Two suspension arms of a warehouse robot, one on each side of the chassis, must rock about one common axis. Distances are from the robot's centreline.

- Chassis walls: 10 mm thick, inner faces at ±192 mm, reamed 25 mm in line.
- Arm hubs: outside the walls, from 202 to 263 mm on each side, each with two lined plain bushes of 25 mm bore, centred 211 and 254 mm out.
- In hard braking, the floor pushes each arm up with 3.1 kN, about 170 mm out. The arm rocks by 2.5° at most.
- The hubs must be held on from outside, with 0.3 mm of end play a side. A shim pack of 0 to 3 mm, nominally 1.5, takes up the chassis' tolerance.
- The body's skin begins 312 mm out, and everything must stay inside it.
- It must come out sideways for service. Wheel spray can reach it.
- Yearly need: 1,000.

One straight shaft right through keeps both arms on the same axis, and can be pushed in from either side. Two separate stubs would each need a stiff root in a 10 mm wall.

The load acts 41 mm inboard of each inner bush: 3,100 × 41 = 127 N m there, which puts 83 MPa on a 25 mm section. Strength is therefore ample. The surface matters more, because lined bushes wear quickly on a soft or rough shaft. So I take hardened stainless shafting, X46Cr13, and grind it to 24.96 mm, which slides through the reamed walls and runs in the bushes.

Each half is 263 + 1.5 + 0.3 = 264.8 mm long, 529.6 mm in all. Both ends are faced and tapped M10, 20 mm deep, so that a screw and a large washer hold each arm and its shims. The screw heads stay well inside 312 mm. Chamfers of 1 mm lead the shaft through the bushes. Plain hardened steel could only be oiled, as a coating would spoil the fit. That is not enough here: wheel spray washes the oil off, and rust would roughen the surface that the bushes run on and could seize the shaft in the walls. The stainless steel needs no coating, so the fit stays. The reamed holes in the mild steel walls are bare and could still rust onto the shaft, so they are smeared with water-resistant grease when it goes in, and again whenever it has been out for service.

The model, in FreeCAD:

```python
"""Pivot shaft, of hardened stainless shafting X46Cr13, ground. Grease its holes in the walls when it goes in."""

import math
import FreeCAD as App
import Part
from FreeCAD import Vector

PIVOT_D = 25
BOSS_L = 58
BUSH_FLANGE = 1.5
SHIM_T = 1.5  # of a pack that is chosen at assembly, from nothing to twice that, to leave the end play
STEEL_T = 10
SIDE_Y = 192
PIN_PLAY = 0.04


def tan(angle):
    return math.tan(math.radians(angle))


PITCH = {3: 0.5, 4: 0.7, 5: 0.8, 6: 1, 8: 1.25, 10: 1.5}  # ISO 261 coarse
END_PLAY = 0.6


def drill_size(d):
    return round(d - PITCH[d] + 0.01, 1)


def drill_depth(d, depth):
    """How far the drill's full diameter goes."""
    return depth + 3 * PITCH[d]


def bores(holes):
    """The solids that the holes take away."""
    tools = []
    for at, along, d, depth in holes:
        core, deep = drill_size(d) / 2, drill_depth(d, depth)
        thread = Part.makeCylinder(d / 2, depth, at, along)
        drill = Part.makeCylinder(core, deep, at, along)
        tip = Part.makeCone(core, 0, core * tan(31), at + along * deep, along)
        tools.append(thread.multiFuse([drill, tip]).removeSplitter())
    return tools


BOSS_Y = SIDE_Y + STEEL_T + BUSH_FLANGE
PIVOT_HALF = BOSS_Y + BOSS_L + BUSH_FLANGE + SHIM_T + END_PLAY / 2


def end_taps(half_length):
    return [(Vector(0, 0, way * half_length), Vector(0, 0, -way), 10, 20) for way in (1, -1)]


shaft = Part.makeCylinder((PIVOT_D - PIN_PLAY) / 2, 2 * PIVOT_HALF, Vector(0, 0, -PIVOT_HALF))
shaft = shaft.makeChamfer(1, [e for e in shaft.Edges if isinstance(e.Curve, Part.Circle)])
for tool in bores(end_taps(PIVOT_HALF)):
    shaft = shaft.cut(tool)

result = shaft.removeSplitter()
Part.show(result)
```
